The driven wheels of our toy need an outer cover, two per toy, 200,000 a year. It comes with a catch: the wheel is put on its axle with the cover already in place, and a 2.3 screw then has to go in from outside, head 4.4 across.

Along the wheel's axis, z starts at the rim's inner face. The rim is a cup with a 34 bore, open at z = 18.7. The tyre ends at the same height, 41 across, and the cover keeps it from sliding off. Inside the cup, a clutch turns against the wheel now and then. Its arms reach z = 15.3 and click over ribs in the cup's wall, which reach z = 15.5, and its hub, 8.6 across, ends at z = 22.5; that's where the screw's head bears. The toy's width leaves room up to z = 40.

Children will handle it, so no sharp edges, and no gap where hair or fluff gets at the clutch.

The screw decides the shape: a closed dome can't be used, and a plain hole would open the clutch to fluff. So a tube runs inward from the hole and ends 0.2 above the clutch's hub at z = 22.5. The screw and its driver pass through its 5.0 bore, and the gap that's left is too small for much to enter. Left bare, the hole's outer edge would be a corner of about 85°, just where fingers touch it, so it's rounded to a radius of 0.5.

The rest is a dome in ABS, 1.6 thick except at its edge and 40.4 across, with its top at about z = 30.3, round the hole. Its flat edge covers the end of the tyre and stops it from sliding off. A skirt, 33.9 across, enters the rim's 34 bore by 2.8. It centres the dome and gives the glue a surface, and ends at z = 15.9, clear of the rim's ribs and the clutch's arms.

Between the skirt and the outer edge, the dome as drawn is a solid ring up to 3.5 thick, over twice its wall, and it would sink visibly on the outside. Before the mould is made, the ring needs a groove from below, close round the skirt: 1.6 wide, 2.3 deep at the skirt, and with its roof 1.6 under the dome's face. Six ribs, 1 thick, stay across the groove and rest on the rim. The skirt, drawn 1.5 thick, must also be thinned to 1 from inside: otherwise its root would still be about 2.4 thick where it meets the dome, and show as a sunken ring.

Parted at the rim, the mould forms the dome and the tube's bore in one half and the hollow in the other, without slides.

The part in build123d (millimetres):

```python
"""Front dome."""

import math
from build123d import *

LEG_WALL = 1.6
THIN_WALL = 1.5
DRAFT = 1.0
WELL = 5.2
WHEEL_HIGH = 30.5
TYRE_SEAT = 18.5
TYRE_SIDES = (5.5, 18.7)
DOME_EDGE = 20.2
AXLE_END = (16.3, 21)
FAR = 50  # beyond any wall


def stud(at, d, tip, root, draft=DRAFT):
    """A round boss or hole: d at z = tip, growing by the draft toward z = root."""
    plane, long = Plane((*at, tip), x_dir=(1, 0, 0), z_dir=(0, 0, root - tip)), abs(root - tip)
    return Solid.make_cone(d / 2, d / 2 + long * math.tan(math.radians(draft)), long, plane) if draft else Solid.make_cylinder(d / 2, long, plane)


def cut(*shapes):
    add(shapes, mode=Mode.SUBTRACT)


DOME_SKIRT, DOME_RISE = TYRE_SEAT - THIN_WALL - 0.05, WHEEL_HIGH - TYRE_SIDES[1] - 0.5
DOME_RADIUS = (DOME_EDGE**2 + DOME_RISE**2) / (2 * DOME_RISE)


def make_rear_dome():
    base, inside = TYRE_SIDES[1], DOME_SKIRT - THIN_WALL
    under = WHEEL_HIGH - DOME_RADIUS + math.sqrt((DOME_RADIUS - LEG_WALL) ** 2 - inside**2)
    with BuildPart() as cap:
        with BuildSketch(Plane.XZ):
            with BuildLine():
                TangentArc((0, WHEEL_HIGH), (DOME_EDGE, base + 0.5), tangent=(1, 0))
                Polyline((DOME_EDGE, base + 0.5), (DOME_EDGE, base), (DOME_SKIRT, base), (DOME_SKIRT, base - 2.5), (DOME_SKIRT - 0.3, base - 2.8),  # skirt
                         (inside + 0.12, base - 2.8), (inside, under))
                TangentArc((0, WHEEL_HIGH - LEG_WALL), (inside, under), tangent=(1, 0))
                Line((0, WHEEL_HIGH - LEG_WALL), (0, WHEEL_HIGH))
            make_face()
        revolve(axis=Axis.Z)
    return cap.part


mouth = AXLE_END[1] + THIN_WALL + 0.2
with BuildPart() as cap:
    add(make_rear_dome())
    add(stud((0, 0), WELL + 2.4, mouth, WHEEL_HIGH - 1.2))
    cut(stud((0, 0), WELL - 0.2, mouth - 0.1, FAR))
    fillet(edges().group_by(Axis.Z)[-1], 0.5)  # the hole's outer edge, where fingers touch it

result = cap.part
```
